Design the open-topped case for battery and electronics of a cleaning robot. It hangs between two rails whose inner faces are 320 mm apart. Zero is the middle of its floor; y runs along the rails, positive to the rear.

Rail threads, x ±165: M4 at y 0 and ±168, M3 at ±84. A foam-sealed lid closes it. Bristles turn 78 mm below the rails' tops, or 77 mm with the brush at its highest setting.

- Board standoffs, holes 4.2: x 0 and ±75, y 30 and 120.
- Battery strap studs, holes 4: x ±45, y -108.5 and 8.5. The pack is 200 x 90 x 50.
- Switches hang 45 mm below the lid's top at y -145.
- Rear entries (x, height): M16 at (-120, 51), (-85, 44), (125, 45); M12 at (±135, 16), (±108, 16), (0, 50); M6 at (60, 50).

Contents weigh about 3 kg. Rain and sun; 300 a year.

I fold the case from one sheet of 1.5 mm 5052 aluminium and powder coat it. It is 314 mm wide, 3 mm clear of each rail, and 394 mm long, which takes switches, battery and board one behind the other.

The side walls turn outward at the top and lie on the rails, so the weight hangs on the flanges and the screws only hold it down. The end walls turn inward by 12 mm. Together they give the lid's foam a level seat, except at the four corners: there the side wall's upper bend leaves a notch 3.4 mm wide and up to 3 mm deep beside the end wall's return.

The height is 77 mm. With the flange on the rails, the floor's underside is 75.5 mm below their tops, 2.5 mm clear of the bristles, or 1.5 mm with the brush at its highest setting. Under its own weight and 3 kg spread evenly the floor sags by about 0.7 mm, which then leaves about 0.8 mm. That is tight, but it leaves room above the 50 mm pack and its strap for the wires to the switches.

All cable entries are in the rear wall, so the other three have no openings. The corners are open seams of 0.4 mm with bend reliefs, and have to be filled with sealant after coating. The notches under the foam must be filled too, flush with the flanges, or rain gets in there.

CAD program (FreeCAD, mm):

```python
"""Control case."""

import math
import FreeCAD as App
import Part
from FreeCAD import Vector

SHEET = 1.5  # thickness of the case's sheet
SEAM = 0.4  # gap where two folded walls meet
EAR = 0.5  # a wall widens this far beyond its bend
TOP_SCREW_X = 165  # case and lid are screwed into the rails' inner corners
TOP_W = 350  # across the case's flanges, and the lid
CLEAR = {3: 3.4, 4: 4.5, 5: 5.5, 6: 6.6, 8: 9}  # clearance holes, ISO 273
FOAM_SET = 2
CASE_W = 314
CASE_L = 394
CASE_H = 77
CASE_RETURN = 12  # end walls are folded inward under the gasket
LID_SCREW_PITCH = 168
BATTERY_W = 90
BATTERY_Y = -50
STRAP_FOOT = 18
STRAP_STUD_X = 45
STRAP_W = BATTERY_W + 2 * (FOAM_SET + SHEET)
STRAP_STUD_Y = STRAP_W / 2 + STRAP_FOOT / 2 + 1
STRAP_STUDS = [(sx * STRAP_STUD_X, sy * STRAP_STUD_Y) for sx in (-1, 1) for sy in (-1, 1)]
BOARD_W = 160
BOARD_L = 100
BOARD_Y = 75
BOARD_INSET = 5
BOARD_SCREWS = [(k * (BOARD_W / 2 - BOARD_INSET), s * (BOARD_L / 2 - BOARD_INSET)) for k in (-1, 0, 1) for s in (-1, 1)]
NEAR_GLAND, FAR_GLAND, EDGE_GLANDS = (-120, 51), (-85, 44), [(s * x, 16) for s in (-1, 1) for x in (135, 108)]
CHARGE_SOCKET, AERIAL, VENT = (125, 45), (60, 50), (0, 50)
LARGE_GLAND, SMALL_GLAND = (16, 19, 23), (12, 15, 21)  # thread, spanner size, height; EN 62444
CHARGE_THREAD, AERIAL_THREAD, VENT_THREAD, ENTRY_PLAY = 16, 6, 12, 0.3
STANDOFF_HOLE = 4.2
STUD_HOLE = 4


def strip(points, thickness):
    """The section of a sheet folded at right angles along the corner points of its middle, on an inside radius of one thickness."""
    outlines, starts, ends = [], [], []
    for radius in (thickness, 2 * thickness):  # inside and outside of the bends, which all turn the same way
        shift = 1.5 * thickness - radius
        start = points[0] + (points[2] - points[1]).normalize() * shift
        starts.append(start)
        outline = []
        for before, corner, after in zip(points, points[1:], points[2:]):
            back = (before - corner).normalize()
            ahead = (after - corner).normalize()
            centre = corner + (back + ahead) * (1.5 * thickness)
            first = centre - ahead * radius
            middle = centre - (back + ahead) * (radius / math.sqrt(2))
            last = centre - back * radius
            outline.append(Part.LineSegment(start, first).toShape())
            outline.append(Part.Arc(first, middle, last).toShape())
            start = last
        finish = points[-1] + back * shift
        outline.append(Part.LineSegment(start, finish).toShape())
        ends.append(finish)
        outlines.append(outline)
    inside, outside = outlines
    start_edge = Part.LineSegment(*starts).toShape()
    end_edge = Part.LineSegment(*ends).toShape()
    return Part.Face(Part.Wire(inside + [end_edge] + outside[::-1] + [start_edge]))


LID_SCREWS = [(s * TOP_SCREW_X, k * LID_SCREW_PITCH) for s in (-1, 1) for k in (-1, 0, 1)]
CASE_SCREWS = [(s * TOP_SCREW_X, k * LID_SCREW_PITCH / 2) for s in (-1, 1) for k in (-1, 1)]  # they hold the case while the lid is off; their heads lie in the gasket
FLANGE_SCREWS = [(*at, 4) for at in LID_SCREWS] + [(*at, 3) for at in CASE_SCREWS]  # through the case's flanges, with their sizes
REAR_ENTRIES = [(NEAR_GLAND, LARGE_GLAND[0]), (FAR_GLAND, LARGE_GLAND[0]), *[(at, SMALL_GLAND[0]) for at in EDGE_GLANDS],
                (CHARGE_SOCKET, CHARGE_THREAD), (AERIAL, AERIAL_THREAD), (VENT, VENT_THREAD)]
CASE_END_W = CASE_W - 2 * (SHEET + SEAM)
FLOOR_HOLES = [((x, BOARD_Y + y), STANDOFF_HOLE) for x, y in BOARD_SCREWS] + [((x, BATTERY_Y + y), STUD_HOLE) for x, y in STRAP_STUDS]

bend, top = 2 * SHEET, CASE_H - SHEET / 2
side, end, wall = (CASE_W - SHEET) / 2, (CASE_L - SHEET) / 2, CASE_H / 2


def fold_along_y(points, length):
    """A folded sheet with its section given in x and z, centred on y = 0."""
    section = strip([Vector(x, -length / 2, z) for x, z in points], SHEET)
    return section.extrude(Vector(0, length, 0))


def fold_along_x(points, length):
    """A folded sheet with its section given in y and z, centred on x = 0."""
    section = strip([Vector(-length / 2, y, z) for y, z in points], SHEET)
    return section.extrude(Vector(length, 0, 0))


sheets = [
    fold_along_y([(-side, wall), (-side, SHEET / 2), (side, SHEET / 2), (side, wall)], CASE_L - 2 * bend),
    fold_along_x([(-end, wall), (-end, SHEET / 2), (end, SHEET / 2), (end, wall)], CASE_W - 2 * bend),
]
for s in (-1, 1):  # the side walls hang on the rails; the end walls turn inward
    sheets.append(fold_along_y([(s * side, bend + EAR), (s * side, top), (s * TOP_W / 2, top)], CASE_L))
    sheets.append(fold_along_x([(s * end, bend + EAR), (s * end, top), (s * (CASE_L / 2 - CASE_RETURN), top)], CASE_END_W))
case = sheets[0].multiFuse(sheets[1:]).removeSplitter()

holes = []
for x, y, size in FLANGE_SCREWS:
    holes.append(Part.makeCylinder(CLEAR[size] / 2, SHEET, Vector(x, y, CASE_H - SHEET)))
for (x, y), d in FLOOR_HOLES:
    holes.append(Part.makeCylinder(d / 2, SHEET, Vector(x, y, 0)))
for (x, z), thread in REAR_ENTRIES:
    holes.append(Part.makeCylinder((thread + ENTRY_PLAY) / 2, 2 * SHEET, Vector(x, CASE_L / 2 - SHEET, z), Vector(0, 1, 0)))

result = case.cut(holes)
Part.show(result)
```
